Design the rear closure of a pulling cylinder that balances a robot's arm. It joins the barrel to the cast eye on which the cylinder hangs. The room behind the piston holds air, no oil, and must breathe through a filter plug (M8 × 1, 11 mm hexagon).

Along the cylinder's axis, from the eye's end face at 0:

- Eye: thread M24 × 2, 34 deep; its shank is 44 × 60 mm at the end face.
- Barrel: 80 mm outside, bore 63 mm, thread M80 × 2, its end at 16. A lock nut with a 95 mm face follows at 42.

At assembly the eye must be turned square to the oil ports and then locked.

The pull is 34 kN, swinging with each move, and 54 kN at the burst pressure. It stands outside in spray and dust. 1,500 a year.

All the pull passes through this part from a large thread to a small one. It is turned in one piece from C45 and painted; a separate stud would add a joint in the load path.

The M24 × 2 stud is 28 mm long. Its relief groove, 21 mm across, is the weakest section: 34 kN on 346 mm² is 98 MPa, and 54 kN gives 156. The floor behind it is 16 mm thick.

The cup is 94 mm outside, which matches the lock nut's face, and has 7 mm of wall over the M80 × 2 thread. Since no oil has to be sealed, the cap needn't be screwed hard home. It is turned back until the eye stands square, and the nut locks it there. The nut doesn't hold the eye on its stud: before the cap goes on the barrel, the eye must be screwed hard against the floor with thread locker and 300 N m. That clamps it with about 62 kN, more than the pull at the burst pressure. It loads the groove to some 180 MPa, or 220 with the twist; C45 yields at about 300. Two 6 mm holes in the rim of the floor take a pin spanner.

The breather sits 31 mm off the axis, where its hexagon clears the 44 mm shank by 2.6 mm and a good half of its hole opens into the barrel's bore. That holds only while the shank's flat side faces the breather to within about 24°, and an eye screwed hard home stops wherever the two threads happen to start. So the hole can't be made beforehand: it must be drilled and tapped from the cup's side once the eye is tight, in line with the middle of a flat side.

The part in CadQuery (millimetres):

```python
"""Cylinder cap. z runs along the cylinder's axis from the eye's pivot; the eye's end face, the brief's 0, is at z = 86."""

import cadquery as cq

BARREL_D = 80
REAR_EYE_REACH = 86
REAR_EYE_THREAD = 24
BARREL_X = 102
THREAD_LENGTH = 26
CAP_D = 94
EDGE = 1.5

start = REAR_EYE_REACH - 28
end = BARREL_X + THREAD_LENGTH
stud_r = REAR_EYE_THREAD / 2
cap_r = CAP_D / 2
bore_r = BARREL_D / 2

# The turned section, with its lead-ins and thread reliefs
cap = (
    cq.Workplane("XZ")
    .polyline([
        (0, start),
        (stud_r - EDGE, start),
        (stud_r, start + EDGE),
        (stud_r, REAR_EYE_REACH - 4),
        (21 / 2, REAR_EYE_REACH - 4),
        (21 / 2, REAR_EYE_REACH),
        (cap_r - EDGE, REAR_EYE_REACH),
        (cap_r, REAR_EYE_REACH + EDGE),
        (cap_r, end - EDGE),
        (cap_r - EDGE, end),
        (bore_r + EDGE, end),
        (bore_r, end - EDGE),
        (bore_r, BARREL_X + 4),
        (bore_r + 0.3, BARREL_X + 4),
        (bore_r + 0.3, BARREL_X),
        (0, BARREL_X),
    ])
    .close()
    .revolve(360, (0, 0), (0, 1))
)

# The breather opens into the barrel
breather = (
    cq.Workplane("XY", origin=(0, -31, REAR_EYE_REACH - 1))
    .circle(8 / 2)
    .extrude(BARREL_X - REAR_EYE_REACH + 3)
)

# Spanner holes, down to the drill's 118 degree point
spanner_hole = (
    cq.Workplane("YZ", origin=(0, 0, (REAR_EYE_REACH + BARREL_X) / 2))
    .polyline([
        (cap_r + 1, 0),
        (cap_r + 1, 3),
        (cap_r - 4, 3),
        (cap_r - 4 - 0.3 * 6, 0),
    ])
    .close()
    .revolve(360, (0, 0), (1, 0))
)

result = cap.cut(breather).cut(spanner_hole).cut(spanner_hole.mirror("XZ"))
```
